Each end of a wound stator needs a piece that guides the wire round the poles and keeps it off steel and rotor. One design must serve both ends. Datum: the stack's end face and the motor's axis.

- Eight poles, 9 mm wide, 45° apart. Shoes end 26.4 mm from the axis, slot floors lie at 34.6 mm.
- Film liners stand 2 mm out of the slots; the turns must clear them.
- Coils: 1.04 mm wire in four layers, the outermost centred 8.6 mm from the pole's centreline.
- Each coil's two ends leave outward at the rear. Seen from behind with the pole on top, they stand 5.3 mm to the left of that centreline and 8.6 mm to the right. They reach 11.6 mm from the stack and must stay in line for soldering.
- Peg holes, 2.1 mm across, lie at 37.2 mm radius, behind the poles at 90, 180 and 270° from the top.
- At the rear, a 1.6 mm circuit board lies on the piece and must fit one way only. Its far side is at most 12 mm from the stack.
- Room: inside 78.5 mm diameter, clear of a 48 mm rotor.
- 130 °C winding; 24,000 a year.

Walls, bridges, cheeks and pins all rise from one flat face, so the piece is moulded, parted on the face that lies on the stack. PA6-GF30 V0 stays stiff under winding tension when warm.

- A bridge 3.2 mm high crosses each pole and carries the wire 1.2 mm above the liners' ends. Its top edges are rounded by 1.2 mm, and it is hollow underneath to keep the walls even.
- A cheek 8.4 mm high stands at each shoe. The top of the fourth layer comes to about 8.1 mm, so no turn can slip toward the rotor.
- The outer wall is 1.8 mm thick and 9.5 mm high. The board on it ends 11.1 mm from the stack.
- Slots 1.25 mm wide in that wall hold the coil ends in line.
- Three 2 mm pegs enter the stack and three 1.4 mm pins enter the board. They stand behind three of the four square poles, so neither fits turned. Laid face down, the board would still go over the pins, but its slots would miss the coil ends by 3.3 mm. The pattern is symmetrical, so one mould serves both ends.

The model, in build123d:

```python
"""Insulator."""

import math
from build123d import *

DRAFT = 1  # hollows under the bridges, and the pegs' lugs
PIN_DRAFT = 3  # pegs and pins
LEAD_IN = 0.5
POLES = 8
POLE_W = 9
SHOE_Y = 26.4
YOKE_Y = 34.6
YOKE_R = 9
PEG_R = 37.2
KEYED_POLES = (2, 4, 6)  # pegs and pins stand behind these alone, so neither insulators nor board fit turned about the axis
LINER_T = 0.25
LINER_LIP = 5
INSULATOR_H = 9.5
INSULATOR_WALL = 1.8
BRIDGE_H = 3.2
BRIDGE_R = 1.2
BRIDGE_WALL = 1.4
CHEEK_T = 1.3
CHEEK_H = 8.4
PEG_D = 2
PEG_L = 3
PEG_LUG_D = 3.2
BOARD_PIN_D = 1.4
BOARD_PIN_L = 3.6  # the pins enter the board 1.5 before the coils' ends do
LEAD_SLOT_W = 1.25  # holds a coil's end in line with its slot in the board
LEAD_SLOT_FLOOR = 2.3
FINE_DRAFT = 0.6
WIRE_PITCH = 1.1
LAYERS = 4
LEAD_Y = 35.9
FIRST_LAYER_X = POLE_W / 2 + LINER_T + WIRE_PITCH / 2
LAST_LAYER_X = FIRST_LAYER_X + (LAYERS - 1) * WIRE_PITCH
COIL_START = (FIRST_LAYER_X, LEAD_Y)
COIL_END = (-LAST_LAYER_X, LEAD_Y)
POLE_ANGLE = 360 / POLES
PEG_PLACES = [Vector(0, PEG_R).rotate(Axis.Z, POLE_ANGLE * pole) for pole in KEYED_POLES]
BOARD_PIN_PLACES = [Vector(0, YOKE_Y + INSULATOR_WALL / 2).rotate(Axis.Z, POLE_ANGLE * pole) for pole in KEYED_POLES]


def lean(height, angle):
    """How far a drafted wall leans over its height."""
    return abs(height) * math.tan(math.radians(angle))


def drafted(sketch, start, end, angle):
    """The sketch at z = start, narrowing by the draft angle up or down to z = end."""
    solids = [Solid.extrude_taper(face, (0, 0, abs(end - start)), angle) for face in sketch.faces()]
    return [Pos(0, 0, start) * (solid if end > start else solid.mirror(Plane.XY)) for solid in solids]


def section(corners, plane=Plane.XY):
    """A face through corners (x, y) or (x, y, radius)."""
    with BuildSketch() as face:
        Polygon(*[corner[:2] for corner in corners], align=None)
        for x, y, radius in [corner for corner in corners if len(corner) > 2]:
            fillet(face.vertices().sort_by_distance((x, y, 0))[0], radius)
    return plane * face.sketch


def discs(diameter, places):
    with BuildSketch() as circles:
        with Locations(*places):
            Circle(diameter / 2)
    return circles.sketch


def octagon(inset):
    """The outline of the slots' floors, inset toward the axis."""
    with BuildSketch() as outline:
        RegularPolygon(YOKE_Y - inset, POLES, major_radius=False, rotation=POLE_ANGLE / 2)
        fillet(outline.vertices(), YOKE_R - inset)
    return outline.sketch


cheek_x = POLE_W / 2 + LINER_LIP
bridge_y = SHOE_Y - CHEEK_T / 2
bridge_foot = POLE_W / 2 - lean(BRIDGE_H, FINE_DRAFT)
bridge = section([(-POLE_W / 2, 0), (POLE_W / 2, 0), (bridge_foot, BRIDGE_H, BRIDGE_R), (-bridge_foot, BRIDGE_H, BRIDGE_R)], Plane.XZ.offset(-bridge_y))
cheek_heel = cheek_x - lean(CHEEK_T, POLE_ANGLE / 2)
cheek = section([(-cheek_heel, SHOE_Y - CHEEK_T), (cheek_heel, SHOE_Y - CHEEK_T), (cheek_x, SHOE_Y), (-cheek_x, SHOE_Y)])
with BuildPart() as insulator:
    # outer wall
    extrude(octagon(-INSULATOR_WALL), amount=INSULATOR_H, taper=FINE_DRAFT)
    add(drafted(octagon(-lean(INSULATOR_H, FINE_DRAFT)), INSULATOR_H, 0, FINE_DRAFT), mode=Mode.SUBTRACT)
    # a rounded bridge lifts the turns over the liners' ends, and a cheek keeps all four layers off the rotor
    with PolarLocations(0, POLES):
        add(Solid.extrude(bridge.face(), (0, YOKE_Y + INSULATOR_WALL / 2 - bridge_y, 0)))
        add(drafted(cheek, 0, CHEEK_H, FINE_DRAFT))
    with BuildSketch(mode=Mode.PRIVATE) as pockets:
        with PolarLocations((SHOE_Y + YOKE_Y) / 2, POLES):
            Rectangle(YOKE_Y - SHOE_Y - LEAD_IN, POLE_W - 2 * BRIDGE_WALL)
    add(drafted(pockets.sketch, 0, BRIDGE_H - BRIDGE_WALL, DRAFT), mode=Mode.SUBTRACT)
    # a slot in the wall for each end of each coil; the ends' places are given as seen from the stack's side, so x changes sign
    with BuildSketch(mode=Mode.PRIVATE) as slots:
        with PolarLocations(0, POLES):
            with Locations(*[(-x, YOKE_Y + INSULATOR_WALL / 2) for x, _ in (COIL_START, COIL_END)]):
                Rectangle(LEAD_SLOT_W, 2 * INSULATOR_WALL)
    add(drafted(slots.sketch, INSULATOR_H, LEAD_SLOT_FLOOR, FINE_DRAFT), mode=Mode.SUBTRACT)
    # three pegs locate it on the stack, and three pins locate the connection board
    add(drafted(discs(PEG_LUG_D, PEG_PLACES), 0, INSULATOR_WALL, DRAFT))
    add(drafted(discs(PEG_D, PEG_PLACES), 0, -PEG_L, PIN_DRAFT))
    add(drafted(discs(BOARD_PIN_D, BOARD_PIN_PLACES), INSULATOR_H, INSULATOR_H + BOARD_PIN_L, PIN_DRAFT))

result = insulator.part
```
